A 12 mm steel rod slides up and down through a 12.5 mm hole in a 5 mm steel lid and holds a film roll from above; this part stands on the lid, guides the rod and lets the operator lock it by hand at any height. About the rod's axis, the lid's edge passes at 19.8 mm, and below the lid the roll's holder rises so far that only things within a 30 mm circle may hang down, by 2.2 mm at most. The lock must resist 100 N along the rod. Yearly need: 250, for dry halls.

A round boss, turned from free-cutting bar, is the simplest guide. It is 26 mm high, over twice the rod's diameter, so the rod does not jam. The bore is reamed to 12.1 mm.

A cross hole tapped M6 takes a hand knob. About 1 N·m by hand presses with 1 / (0.2 x 0.006) = 830 N; with friction of 0.15 on both sides of the rod, that holds some 250 N.

The outside is 30 mm, inside the lid's edge. Two M4 threads, 8 mm deep, come up from below at 10.5 mm from the axis, midway in the ring with about 2.5 mm of metal on either side. Their button heads reach 14.3 mm and hang down 2.2 mm, so they stay inside the permitted circle. The cross hole lies 17 mm up, above the M4 holes.

CAD program (CadQuery, mm):

```python
"""Clamp boss."""

import cadquery as cq

PITCH = {3: 0.5, 4: 0.7, 5: 0.8, 6: 1, 8: 1.25, 10: 1.5}
ROD_D = 12
BOSS_D = 30
BOSS_H = 26
BOSS_SCREW = 10.5


def turned(section):
    return cq.Workplane("XZ").polyline(section).close().revolve(360, (0, 0, 0), (0, 1, 0))


def tap_blind(d, depth):
    core, deep = round(d - PITCH[d] + 0.01, 1), depth + 3 * PITCH[d]
    return turned([(0, 0), (d / 2, 0), (d / 2, depth), (core / 2, depth), (core / 2, deep), (0, deep + 0.3 * core)])


r, bore = BOSS_D / 2, ROD_D / 2 + 0.05
boss = turned([(bore + 0.5, 0), (r - 0.3, 0), (r, 0.3), (r, BOSS_H - 1), (r - 1, BOSS_H), (bore + 0.5, BOSS_H), (bore, BOSS_H - 0.5), (bore, 0.5)])
boss = boss.cut(cq.Workplane("YZ", origin=(-r, 0, BOSS_H / 2 + 4)).circle(6 / 2).extrude(r))
for k in (-1, 1):
    boss = boss.cut(tap_blind(4, 8).translate((0, k * BOSS_SCREW, 0)))

result = boss
```
